A travelling portal runs on floor rails, and at each rail end a post stops it; this part holds the post to the concrete slab. The post is a square steel tube, 200 × 200 mm and 210 mm high, standing upright on the middle of the part, and a buffer strikes it along the rail with up to 18 kN, 175 mm above the floor. The rail ends 192 mm before the post's axis, the slab takes drilled anchors up to M20, the hall is dry and dusty, and 80 are needed a year.

The blow tips the post with 18 kN × 0.175 m = 3.2 kN m, so the base must reach out to anchors beyond the tube. I use a 320 mm square of 15 mm S235, laser-cut with its holes in one go. It ends 160 mm from the post's axis, 32 mm short of the rail.

Four 22 mm holes for M20 anchors sit on a 260 mm square. That puts them 30 mm outside the lines of the post's faces, clear of the weld and open to a socket. The far pair pulls at 290 mm from the pressed edge: 11 kN, or 5.5 kN an anchor.

The plate bends most on the pressed side, where the edge lies 60 mm beyond the post's face: 11,000 × 60 / (320 × 15² / 6) = 55 MPa, and S235 yields at 235. The square pattern lets the base be set down any way round.

The part in build123d (millimetres):

```python
"""Stop base, built about its middle plane: the floor is at z = -7.5, and the post stands on z = 7.5."""

from build123d import *

def four(x, y):
    """A point and its three mirror images."""
    return [(sx * x, sy * y) for sx in BOTH for sy in BOTH]


BOTH = (-1, 1)
Z = Vector(0, 0, 1)
CLEAR = {5: 5.5, 6: 6.6, 8: 9, 10: 11, 12: 13.5, 14: 15.5, 16: 18, 20: 22}
STOP_BASE = 320
STOP_T = 15
STANDING = (Align.CENTER, Align.CENTER, Align.MIN)


def at(origin, z=Z, x=None):
    """A place, by where the piece's Z and X point."""
    return Plane(origin, x_dir=x, z_dir=z).location


def disc(d, z0, z1, mode=Mode.ADD):
    with Locations((0, 0, z0)):
        Cylinder(d / 2, z1 - z0, align=STANDING, mode=mode)


def bore(d, z0, z1):
    disc(d, z0, z1, Mode.SUBTRACT)


def drill(spots, d, way=-Z, depth=None):
    """Holes from the spots along a way; right through, both ways, without a depth."""
    with Locations(*[at(spot, way) for spot in spots]):
        if depth:
            bore(d, 0, depth)
        else:
            Hole(d / 2)


w = STOP_BASE
h = STOP_BASE
t = STOP_T
holes = four(130, 130)
d = CLEAR[20]

with BuildPart() as piece:
    with BuildSketch():
        Rectangle(w, h)
    extrude(amount=t / 2, both=True)
    if holes:
        drill(holes, d)

result = piece.part
```
